We need a cover for one end of an air-driven rack unit. It closes two bores and carries the adjustable stops. Datum: the centre of the body's end face, x across, y up. The body is 50 x 34 mm.

- 14 mm rack bores at (±12.5, 1), each sealed by an O-ring 15.5 x 1.
- M8 x 1 stop bolts at (±13, 1), locked outside by nuts on 16 mm seal washers.
- 3 mm air passages arrive at (18, -12) and (-18, 12), sealed by O-rings 3.5 x 1. Each must feed the rack bore on its own side.
- Two spare M5 ports on the underside, one to each bore.
- M4 x 20 screws at (18.5, 12.5), (7.5, -12.5), (-7.5, 12.5), (-18.5, -12.5).
- 3 mm dowels stand out 4 mm at (10, 12.5) and (0, -12.5).
- A switch groove runs along each side of the body, 8.6 mm wide at its mouth and centred on y = 1, with its floor at x = ±22. The cover must leave that width open.
- At 0.7 MPa a stop takes 216 N, and air adds about 180 N.
- 1,000 a year.

Everything here is drilled or milled from the faces of one bar piece, so 6061 is cut to 49 x 34 x 15 mm and anodised black.

Around each stop bolt is an air pocket, 12.5 mm in diameter and 7 mm deep. The remaining 8 mm is threaded M8 x 1. The 216 N stop load gives about 216 / (π × 7 × 8) = 1.2 MPa of thread shear.

The air links are 2.3 mm drillings. On the right, the drilling from the spare M5 port crosses the air passage on its way to the pocket, so one hole does both jobs. The left port's drilling misses its passage, which lies high in the corner. A separate drilling from the top joins that passage to the left pocket, and a pressed 2.5 mm ball closes its mouth.

The O-ring recesses are 0.8 mm deep, for 20% squeeze. They are slightly smaller than the rings' outsides, so the rings stay in while the cover is fitted.

The part in build123d (millimetres):

```python
"""End cover."""

import math
from build123d import *

LEAD = 0.5  # room past a dowel's end
EDGE = 0.3  # broken edge
POINT = 140  # point angle of the drills
SMALL_DEPTH = 0.8  # gland depth for O-rings of 1 cord: 20% squeeze
M5 = (5, 0.8, 4.2)
M8_FINE = (8, 1, 7)
CLEAR = {3: 3.4, 4: 4.5, 5: 5.5, 6: 6.6}
BODY_H = 34
BODY_R = 1.5
COVER_W, COVER_T = 49, 15
BOLT_X, RACK_Y = 13, 1
RACK_X = 12.5
DOWELS = [(10, 12.5), (0, -12.5)]  # set unevenly, so that the cover goes on one way only
DOWEL_L = 8
DOWEL_DRILL = 2.8
DOWEL_FREE = 3.03
GROOVE_X, GROOVE_W = 22, 8.6
SCREW_OFFSET, SCREW_Y, SCREW_SINK_D, SCREW_SINK_H = 5.5, 12.5, 7.6, 4.3
PASSAGE_X, PASSAGE_Y, PASSAGE_D = 18, 12, 3
BORE_RING_D, BORE_RING_W, PASSAGE_RING_D = 17.3, 1.5, 5.4  # O-ring groove and seat, each a little under its ring's outside, to hold it
POCKET_D, POCKET_H = 12.5, 7  # air pocket round each stop bolt
PLUG_XS, PLUG_AT = (-11, 16.5), 6.5
PLUG_TAP, DRILLING_D, DRILLING_X, DRILLING_AT = 4.8, 2.3, -17.5, 5.5
BALL_HOLE_D = 2.47
BALL_SEAT = 3.2
RACKS = [(s * RACK_X, RACK_Y) for s in (-1, 1)]
BOLTS = [(s * BOLT_X, RACK_Y) for s in (-1, 1)]
PASSAGES = [(s * PASSAGE_X, -s * PASSAGE_Y) for s in (-1, 1)]
COVER_SCREWS = [(x + s * SCREW_OFFSET, s * SCREW_Y) for x, _ in BOLTS for s in (-1, 1)]


def turned(*points):
    """A body of revolution about z through (diameter, z) points."""
    with BuildPart(mode=Mode.PRIVATE) as part:
        with BuildSketch(Plane.XZ):
            Polygon(*[(d / 2, z) for d, z in points], align=None)
        revolve(axis=Axis.Z)
    return part.part


def ring(inner, outer, z, height):
    return turned((inner, z), (outer, z), (outer, z + height), (inner, z + height))


def cone_height(d):
    return d / 2 / math.tan(math.radians(POINT / 2))


def drill_depth(thread, depth):
    """Full depth of the core hole under a blind thread."""
    return depth + 1.5 * thread[1] + 0.05


def bored(d, depth, lead=0.0, point=False):
    """The room of a hole that runs down from z = 0."""
    mouth = [(d + 2 * lead, 0), (d, -lead)] if lead else [(d, 0)]
    return turned((0, 0), *mouth, (d, -depth), (0, -depth - point * cone_height(d)))


def dowel_hole(d, depth):
    """The room of a blind hole that is reamed to d, and drilled a little deeper."""
    drilled = depth + 1
    return turned((0, 0), (d + 2 * EDGE, 0), (d, -EDGE), (d, -depth), (DOWEL_DRILL, -depth), (DOWEL_DRILL, -drilled), (0, -drilled - cone_height(DOWEL_DRILL)))


def tapped(thread, depth, drilled=None, point=True):
    """The room of a tapped hole that runs down from z = 0, with its core hole and countersink."""
    d, _, core = thread
    drilled = drilled or drill_depth(thread, depth)
    return turned((0, 0), (d + 0.4, 0), (d, -0.2), (d, -depth), (core, -depth), (core, -drilled), (0, -drilled - point * cone_height(core)))


def cut(room, points, normal=(0, 0, 1)):
    """Takes a hole's room out of the piece being built, at each point of a face that looks along normal."""
    with Locations(*[Plane(point, z_dir=normal) for point in points]):
        add(room, mode=Mode.SUBTRACT)


def at(points, z):
    return [(x, y, z) for x, y in points]


def cover_outline():
    with BuildSketch(mode=Mode.PRIVATE) as sketch:
        RectangleRounded(COVER_W, BODY_H, BODY_R)
    return sketch.sketch


def bore_ring_groove():
    return ring(BORE_RING_D - 2 * BORE_RING_W, BORE_RING_D, -SMALL_DEPTH, SMALL_DEPTH)


def rotary_cover(way):
    """A rotary cover with its inner face on z = 0 and its outer face toward way."""
    with BuildPart(mode=Mode.PRIVATE) as part:
        extrude(cover_outline(), amount=way * COVER_T)
        chamfer(part.edges().group_by(Axis.Z)[-1 if way > 0 else 0], EDGE)
        with Locations(*[(s * (GROOVE_X + GROOVE_W / 2), RACK_Y, 0) for s in (-1, 1)]):
            Box(GROOVE_W, GROOVE_W, 2 * COVER_T, mode=Mode.SUBTRACT)
        cut(bored(CLEAR[4], COVER_T), at(COVER_SCREWS, way * COVER_T), (0, 0, way))
        cut(bored(SCREW_SINK_D, SCREW_SINK_H), at(COVER_SCREWS, way * COVER_T), (0, 0, way))
    return part.part


def drilling_depth(x, side):
    """Depth of a drilling from the end cover's top (+1) or underside (-1) that opens into an air pocket."""
    return BODY_H / 2 - side * RACK_Y - math.sqrt((POCKET_D / 2) ** 2 - (abs(x) - RACK_X) ** 2) + DRILLING_D / 2


inward = (0, 0, -1)
plugs = [(x, -BODY_H / 2, PLUG_AT) for x in PLUG_XS]
with BuildPart() as part:
    add(rotary_cover(1))
    cut(bored(M8_FINE[0], COVER_T, 0.2), at(BOLTS, COVER_T))
    cut(bored(POCKET_D, POCKET_H), at(RACKS, 0), inward)
    cut(bore_ring_groove(), at(RACKS, 0), inward)
    cut(dowel_hole(DOWEL_FREE, DOWEL_L / 2 + LEAD), at(DOWELS, 0), inward)
    cut(bored(PASSAGE_RING_D, SMALL_DEPTH), at(PASSAGES, 0), inward)
    cut(bored(PASSAGE_D, POCKET_H, point=True), at(PASSAGES, 0), inward)
    cut(tapped(M5, PLUG_TAP), plugs, (0, -1, 0))
    for plug in plugs:
        cut(bored(DRILLING_D, drilling_depth(plug[0], -1), point=True), [plug], (0, -1, 0))
    cut(bored(DRILLING_D, drilling_depth(DRILLING_X, 1), point=True), [(DRILLING_X, BODY_H / 2, DRILLING_AT)], (0, 1, 0))
    cut(bored(BALL_HOLE_D, BALL_SEAT, 0.2), [(DRILLING_X, BODY_H / 2, DRILLING_AT)], (0, 1, 0))

result = part.part
```
